- Where it works: in a 20 mm thick rubber pad between a grinder's spindle flange and its tool plate. Six sit on a 96 mm circle, 60° apart.
- Job: let an M10 bolt clamp hard through the pad without crushing the rubber. Alternate bolts go to the flange and to the plate, so the rubber between them carries the drive.
- Bolt: M10 with a 22.3 mm flanged head, tightened to about 15 kN.
- Pad: its holes are moulded to suit this part, which is glued in.
- Side load: 53 N m shared by three bolts.
- Surroundings: water and concrete dust.
- Quantity: 4800 a year.

At 4800 a year this should drop off a bar lathe in one go, so I choose free-cutting steel and a plain tube, zinc-plated against the water.

Its length is the pad's own 20 mm. The bolt then clamps steel on steel, and the rubber is neither squeezed nor loose. The 10.5 mm bore clears the bolt.

An outside diameter of 16 mm stays well under the bolt's flange and leaves 32 mm of rubber between neighbours. With 0.5 mm chamfers at both ends, the end face is 73 mm², so 15 kN presses on it with 206 MPa.

The side load is small: 53/(3 × 0.048) = 368 N per bolt, which friction under the clamped ends can hold. The chamfers also lead the bush into the pad.

CAD program (CadQuery, mm):

```python
"""Pad bush."""

import cadquery as cq

PAD_T = 20
PAD_BUSH_D = 16

result = (
    cq.Workplane("XY")
    .circle(PAD_BUSH_D / 2)
    .circle(10.5 / 2)
    .extrude(PAD_T)
    .faces("<Z or >Z")
    .edges()
    .chamfer(0.5)
)
```
